Inside a vacuum interrupter the arc throws off metal vapour, which must not coat the ceramic insulators. Design the shield for one half; distances count from the interrupter's middle plane. The contacts are 72 mm across and their cup ends at 43 mm; behind it runs a stem of up to 36 mm. The steel chamber is 136 mm inside and 140 mm outside. Its open end stops 1 mm short of the middle plane, where the shield is to be brazed in, and its end wall, at 62 to 64 mm, has an 88 mm hole. The ceramic, also of 88 mm bore, starts at 70 mm. The shield goes in through the chamber's open end and must stand a 185 kV impulse without sharp edges. Six per breaker, 2,400 a year.

Vapour leaves the gap sideways, so I surround the contacts with a wall and close it down behind them. The wall is 118 mm inside, 23 mm clear of the contacts. A cone then leads to a neck 72 mm inside, no wider than the cup, which reaches 15.5 mm into the ceramic. Metal flying outward lands on the shield.

The cut edge of the neck would concentrate the field there, so it is curled outward and back. The curl is 86 mm across and still passes the 88 mm hole. At the middle plane a flat flange, 1 mm thick, runs out to 140 mm and fills the joint between the chamber halves.

Oxygen-free copper spreads the heat and gives off little gas in the furnace or in service. It spins well from 1 mm sheet, with anneals between the stages, and needs no press tools.

The part in FreeCAD (millimetres):

```python
"""Vapour shield."""

import math
import FreeCAD as App
import Part
from FreeCAD import Vector


def polar(radius, angle):
    return Vector(radius * math.cos(math.radians(angle)), 0, radius * math.sin(math.radians(angle)))


def heading(vector):
    return math.degrees(math.atan2(vector.z, vector.x)) % 360


SHIELD_T = 1
VAPOUR_SHIELD = (SHIELD_T, 2.5, (42.5, 79), (42.5, 85), (36.5, 85), (36.5, 63), (59.5, 42), (59.5, SHIELD_T / 2), (70, SHIELD_T / 2))


def outline(*corners):
    """A polygon. A corner is (point, radius), with radius 0 if it is sharp."""
    turns = []
    for k, (point, radius) in enumerate(corners):
        if not radius:
            turns.append([point])
            continue
        back, ahead = ((corners[n % len(corners)][0] - point).normalize() for n in (k - 1, k + 1))
        half = back.getAngle(ahead) / 2
        leg, crown = radius / math.tan(half), radius / math.sin(half) - radius
        turn = [point + back * leg, point + (back + ahead).normalize() * crown, point + ahead * leg]
        if turns and (turns[-1][-1] - turn[0]).Length < 1e-6:
            # two bends that meet are one arc
            turns[-1] = [turns[-1][0], turn[0], turn[-1]]
        else:
            turns.append(turn)
    return closed(turns)


def closed(turns):
    """The face inside a chain of corners and three-point arcs that straight lines join."""
    edges = []
    for a, b in zip(turns, turns[1:] + turns[:1]):
        if len(a) == 3:
            edges.append(Part.Arc(*a).toShape())
        if (a[-1] - b[0]).Length > 1e-6:
            edges.append(Part.makeLine(a[-1], b[0]))
    return Part.Face(Part.Wire(edges))


def folded(thickness, radius, *path):
    """The section of a sheet whose middle follows the path, with that inside radius at the bends."""
    path = [Vector(x, 0, z) for x, z in path]
    ways = [heading(b - a) for a, b in zip(path, path[1:])]
    left, right = [], []
    for point, before, after in zip(path, ways[:1] + ways, ways + ways[-1:]):
        bend = (after - before + 180) % 360 - 180
        across = polar(thickness / 2 / math.cos(math.radians(bend / 2)), before + bend / 2 + 90)
        left.append((point + across, bend and radius + thickness * (bend < 0)))
        right.append((point - across, bend and radius + thickness * (bend > 0)))
    return outline(*right, *left[::-1])


def spun(thickness, radius, *path):
    return folded(thickness, radius, *path).revolve(Vector(0, 0, 0), Vector(0, 0, 1), 360)


result = spun(*VAPOUR_SHIELD)
Part.show(result)
```
